Users of a lab robot plug cables into its back every day, and this part holds the four sockets at the bottom of a recess. The recess is a plastic frame, 118 × 74 mm outside with a 98 × 66 mm window; the part goes against it from inside the robot, where the frame has four pilot holes for 2.9 mm tapping screws at x ±54, y ±25 mm from the window's centre. Seen from outside, the socket centres are Ethernet at (−24, 16), HDMI at (−24, −9) and USB at (22, 15) and (22, −9). Their mouths measure 18 × 16, 20 × 11 and 16 × 8 mm and stand 1.5 mm forward of the flanges, which lie behind the part and have M3 threads 29 mm apart. A plug pushes with up to 40 N. The yearly quantity is 100.

Plugs will scrape this face for years, so I want bare metal that neither rusts nor loses paint. It is laser-cut from 1.5 mm stainless 304 and tumbled to take off the burrs. All the openings come in one cut.

The 1.5 mm thickness brings the socket mouths flush with the outside. It is also strong enough: 40 N on the Ethernet socket bends the plate between its screws with 40 × 30 × 78 / 108 = 867 N·mm. Across the two openings there, 46 mm of metal is left, so the stress is 867 / 17.3 = 50 MPa, about a quarter of yield.

The outline matches the frame, 118 × 74 mm with 5 mm corners. Each mouth has 0.2 mm of play all round, and all screw holes are 3.2 mm, so the sockets can be lined up before they are tightened.

The part in OpenSCAD (millimetres):

```openscad
// Port plate.

$fn = 96;

CLEARANCE_M3 = 3.2;  // ISO 273
PORT_WINDOW = [98, 66];
PORT_PLATE_THICK = 1.5;
// kind, x as seen from inside the robot (the sketch turns its sign), height; both from the window's middle
PORTS = [
    ["Ethernet", [[24, 16]]],
    ["HDMI", [[24, -9]]],
    ["USB", [[-22, 15], [-22, -9]]]
];
PORT_MOUTHS = [["Ethernet", [18, 16]], ["HDMI", [20, 11]], ["USB", [16, 8]]];
PORT_SCREW_PITCH = 29;

eps = 0.01;

function port_mouth(kind) = [for (mouth = PORT_MOUTHS) if (mouth[0] == kind) mouth[1]][0];

function four_corners(x, y) = [for (i = [-1, 1], j = [-1, 1]) [i * x, j * y]];

function port_plate_points() = four_corners(PORT_WINDOW[0] / 2 + 5, PORT_WINDOW[1] / 2 - 8);

module rectangle_rounded(width, height, r) {
    offset(r = r)
        square([width - 2 * r, height - 2 * r], center = true);
}

module port_cutout(mouth) {
    rectangle_rounded(mouth[0] + 0.4, mouth[1] + 0.4, 0.8);
    for (i = [-1, 1])
        translate([i * PORT_SCREW_PITCH / 2, 0])
            circle(d = CLEARANCE_M3);
}

module plate() {
    difference() {
        rectangle_rounded(PORT_WINDOW[0] + 20, PORT_WINDOW[1] + 8, 5);
        for (point = port_plate_points())
            translate(point)
                circle(d = CLEARANCE_M3);
        for (port = PORTS, point = port[1])
            translate([-point[0], point[1]])
                port_cutout(port_mouth(port[0]));
    }
}

linear_extrude(height = PORT_PLATE_THICK)
    plate();
```
